First gear of a servo's train, mounted on the motor's plain 1.5 mm steel shaft, which ends 4.3 mm above the motor's face in a 0.15 mm chamfer.

It drives an aluminium wheel at 9.0 mm centres: 50 teeth, module 0.3, 20°, shifted -0.45. The wheel lies 3.05 to 4.15 mm above the motor's face, and the ratio is 5:1. The motor's nose takes the first 1 mm, and the pocket that the pinion turns in is about 4.3 mm across and ends at 4.6.

The motor gives 13.3 mN·m at stall and turns at up to 23,500 rpm. The joint must not slip, and the motor cannot stand heat during fitting. Note that the shop has no reamer as small as 1.5 mm. Quantity: 20,000 a year.

The load is small: 13.3/1.5 = 8.9 N at the teeth. Brass C360 is strong enough, runs well against aluminium in grease, and turns and hobs quickly from bar.

The ratio gives 10 teeth. They are shifted +0.45, which suits the wheel and avoids undercut, and the tips are turned to 3.76 mm so that they keep a land and clear the pocket.

The pinion is held by its press alone. The bore is 1.48 mm for the 1.5 shaft, sized on the mill since no reamer fits. Brass gives way a little as it goes on, so no heat is needed. It is 2.8 mm long, more than twice the wheel's face, and grips over 2.5 mm between the chamfers of its bore and of the shaft's end, so it needs only 17.7/(π × 1.5 × 2.5) = 1.5 MPa of friction to carry the stall. The wall under the tooth roots is 0.52 mm.

Fitted flush with the shaft's end, it spans 1.5 to 4.3 mm and covers the wheel's whole face.

CAD program (CadQuery, mm):

```python
"""Motor pinion.

z runs from the end that lies flush with the shaft's end toward the motor; the bore's chamfered mouth, at the top, goes on first."""

import math
import cadquery as cq

MODULE, TEETH, SHIFT, TIP = 0.3, 10, 0.45, 3.76
PRESSURE_ANGLE, BACKLASH = 20, 0.01  # backlash is taken off the thickness of each tooth
EDGE = 0.15  # chamfer of the blanks
MOTOR_PINION_H = 2.8
MOTOR_PINION_BORE = 1.48


def polar(radius, degrees):
    return (radius * math.cos(math.radians(degrees)), radius * math.sin(math.radians(degrees)))


def teeth_outline(module, teeth, shift, backlash=BACKLASH):
    """Involute teeth with round roots; one tooth lies on +x."""
    alpha, pitch_r = math.radians(PRESSURE_ANGLE), module * teeth / 2
    base_r, root_r = pitch_r * math.cos(alpha), pitch_r + module * (shift - 1.25)
    tip_r = pitch_r + module * (shift + 1)
    thickness = module * (math.pi / 2 + 2 * shift * math.tan(alpha)) - backlash
    foot_r = max(base_r, root_r + 0.25 * module)
    flank = []
    for k in range(5):
        r = foot_r + (tip_r - foot_r) * (k / 4) ** 1.5
        roll = math.acos(min(1, base_r / r))
        flank.append((r, math.degrees(thickness / (2 * pitch_r) + math.tan(alpha) - alpha - math.tan(roll) + roll)))
    step, foot, land = 360 / teeth, flank[0][1], flank[-1][1]
    outline = cq.Workplane("XY").moveTo(*polar(foot_r, -foot))
    for k in range(teeth):
        mid = k * step
        outline = (
            outline
            .spline([polar(r, mid - half) for r, half in flank[1:]], includeCurrent=True)
            .threePointArc(polar(tip_r, mid), polar(tip_r, mid + land))
            .spline([polar(r, mid + half) for r, half in reversed(flank[:-1])], includeCurrent=True)
            .threePointArc(polar(root_r, mid + step / 2), polar(foot_r, mid + step - foot))
        )
    return outline.close()


bore, tip, top = MOTOR_PINION_BORE / 2, TIP / 2, MOTOR_PINION_H
blank = (
    cq.Workplane("XZ")
    .polyline([(bore, 0), (tip - EDGE, 0), (tip, EDGE), (tip, top - EDGE), (tip - EDGE, top), (bore + EDGE, top), (bore, top - EDGE)])
    .close()
    .revolve(360, (0, 0, 0), (0, 1, 0))
)
pinion = blank.intersect(teeth_outline(MODULE, TEETH, SHIFT).extrude(top))

result = pinion
```
